One rail design has to serve twice in the front frame of an 800 mm switchgear block: as sill under the drives and as head rail under the relay boxes. That makes 300 a year, for damp rooms.

x runs from the block's middle, y back from the cover faces, z up from the rail's top.

- Side walls: inner faces at x ±398, front flanges 36 mm wide at y 25 to 27. A post at x ±36 has the same flange, and its right edge runs back to y 45. It passes through the sill.
- Room: cover flanges end at y 22.5; tank rails or roof begin at about y 198.
- Relay boxes: M5 screws at x -320 and 80, y 60, 110 N each.
- Wiring, up to 45 mm thick: x -310 and 90, y 110.
- Cover latches turn on 8 mm studs at x -115 and 265, z -35.
- Cover studs at x ±14 and ±386 rise in front of the flanges to z -35.

The rail ties both walls and the post together, so it is an angle: a 44 mm front flange that laps over their flanges for welding, and a top that runs back to y 198. It is folded from 2 mm galvanised sheet.

Even with a box's 110 N in the middle of a 400 mm bay, the front flange alone sees 110 × 400 / 4 / (2 × 44² / 6) = 17 MPa.

The front face stands at y 23, half a millimetre behind the cover flanges. The top is notched at the walls and the post. Below, the flange is cut away by 12 mm at the same three places, which leaves 3 mm above the risen cover studs.

Wiring passes two 50 mm holes. The latch holes are 8.3 mm, so the studs turn freely. Box threads are extruded collars, as 2 mm is too thin for M5. Each place leaves some holes unused; that costs less than a second design.

The part in build123d (millimetres):

```python
"""Short cross rail. Sill under the drives, and head rail over them; its top in z = 0."""

import math
from collections import namedtuple
from build123d import *

PANEL_W, NARROW_W = 420, 400
SHORT_W, LONG_W = 2 * NARROW_W, 3 * PANEL_W  # a block is the panels that share a tank
ROW_W = SHORT_W + 2 * LONG_W
SHEET = 2  # frame and covers; every sheet is bent at an inside radius of one thickness
COLLAR_H = 1.8  # extruded round each M5 thread in sheet
FRAME_Y = 25
POST_W = 36
SILL_Z = 684
SILL_H = 44
SILL_D = 198
WIRE_WAY = (-110, 110)
COVER_LATCH = (75, 649)
LATCH_STUD = 8
BOX_BOLTS = [(-120, 60), (120, 320)]


def off(place, across, up):
    return place[0] + across, place[1] + up


Block = namedtuple("Block", "name x w")
Bay = namedtuple("Bay", "n block mid w x kind")  # mid: the panel's middle; x: its datum
BLOCKS = [Block("A", (SHORT_W - ROW_W) / 2, SHORT_W), Block("B", (ROW_W - 3 * LONG_W) / 2, LONG_W), Block("C", (ROW_W - LONG_W) / 2, LONG_W)]
LEFT, MIDDLE, RIGHT = BLOCKS


def datums(w):
    """The panels' datums, from the middle of a block of that width."""
    return [-PANEL_W, 0, PANEL_W] if w == LONG_W else [s * (w - PANEL_W) / 2 for s in (-1, 1)]


BAYS = [Bay(k + 1, LEFT, LEFT.x + (k - 0.5) * NARROW_W, NARROW_W, LEFT.x + u, ("metering", "station")[k]) for k, u in enumerate(datums(SHORT_W))]
BAYS += [Bay(n, b, b.x + u, PANEL_W, b.x + u, "incomer" if n < 5 else "feeder") for n, (b, u) in enumerate([(b, u) for b in (MIDDLE, RIGHT) for u in datums(LONG_W)], 3)]
CUT = Mode.SUBTRACT


def front(y):
    """Sketches on it are in (u, z); a negative amount extrudes backward."""
    return Plane.XZ.offset(-y)


def side(x):
    return Plane.YZ.offset(x)


def discs(d, *places, mode=Mode.ADD):
    with Locations(*(places or [(0, 0)])):
        Circle(d / 2, mode=mode)


def pads(w, h, *places, r=0, mode=Mode.ADD):
    with Locations(*(places or [(0, 0)])):
        RectangleRounded(w, h, r, mode=mode) if r else Rectangle(w, h, mode=mode)


def field(x0, x1, y0, y1, r=0, mode=Mode.ADD):
    pads(abs(x1 - x0), abs(y1 - y0), ((x0 + x1) / 2, (y0 + y1) / 2), r=r, mode=mode)


def band(points, t, radius, aside=0):
    """A face of width t along a line whose corners have that radius, or aside from it."""
    line, faces = [Vector(*p) for p in points], []
    ways = [(b - a).normalized() for a, b in zip(line, line[1:])]
    lefts = [Vector(-w.Y, w.X) for w in ways]
    for shift in (aside + t / 2, aside - t / 2):
        start = here = line[0] + lefts[0] * shift
        edges = []
        for k, corner in enumerate(line[1:-1]):
            hand = math.copysign(1, ways[k].cross(ways[k + 1]).Z)
            setback = radius * math.tan(math.radians(ways[k].get_angle(ways[k + 1])) / 2)
            centre = corner - ways[k] * setback + lefts[k] * (hand * radius)
            arc = [centre + n.normalized() * (shift - hand * radius) for n in (lefts[k], lefts[k] + lefts[k + 1], lefts[k + 1])]
            edges += [Edge.make_line(here, arc[0]), Edge.make_three_point_arc(*arc)]
            here = arc[2]
        end = line[-1] + lefts[-1] * shift
        faces.append((start, end, edges + [Edge.make_line(here, end)]))
    (a0, a1, left), (b0, b1, right) = faces
    return Face(Wire([*left, Edge.make_line(a1, b1), *right, Edge.make_line(b0, a0)]))


def folded(points, t, r=None):
    """The section of a sheet of thickness t, bent along this centre line at the inside radius r."""
    add(band(points, t, (r or t) + t / 2))


def collars(way, *mouths):
    """Tapped M5, extruded that way through the sheet."""
    for mouth in mouths:
        for d, mode in ((5 + SHEET, Mode.ADD), (5, CUT)):
            add(Solid.make_cylinder(d / 2, SHEET + COLLAR_H, Plane(mouth, z_dir=way)), mode=mode)


w = SHORT_W

bays = [b for b in BAYS if b.block == (MIDDLE if w == LONG_W else LEFT)]
seams = [b.mid - b.w / 2 - b.block.x for b in bays[1:]]
with BuildPart() as rail:
    with BuildSketch(side(0)):
        folded([(FRAME_Y - 1, -SILL_H), (FRAME_Y - 1, -1), (SILL_D, -1)], SHEET)
    extrude(amount=w / 2 - SHEET, both=True)
    with BuildSketch():
        for x in (-w / 2, *seams, w / 2):
            field(x - POST_W - 0.5, x + POST_W + 0.5, FRAME_Y - SHEET, FRAME_Y + 5)
        for x in seams:
            field(x + POST_W - 2.5, x + POST_W + 0.5, FRAME_Y, SILL_D if w == LONG_W else 47)
        discs(50, *[off(WIRE_WAY, b.mid - b.block.x, 0) for b in bays])
    extrude(amount=-2 * SHEET, mode=CUT)
    collars((0, 0, -1), *[(*off(BOX_BOLTS[0], b.mid - b.block.x, 0), 0) for b in bays])
    with BuildSketch(front(FRAME_Y)):
        pads(2 * POST_W, 24, *[(x, -SILL_H) for x in (-w / 2, *seams, w / 2)])  # the cover studs rise here
        discs(LATCH_STUD + 0.3, *[off(COVER_LATCH, u, -SILL_Z) for u in datums(w)])
    extrude(amount=SHEET, mode=CUT)

result = rail.part
```
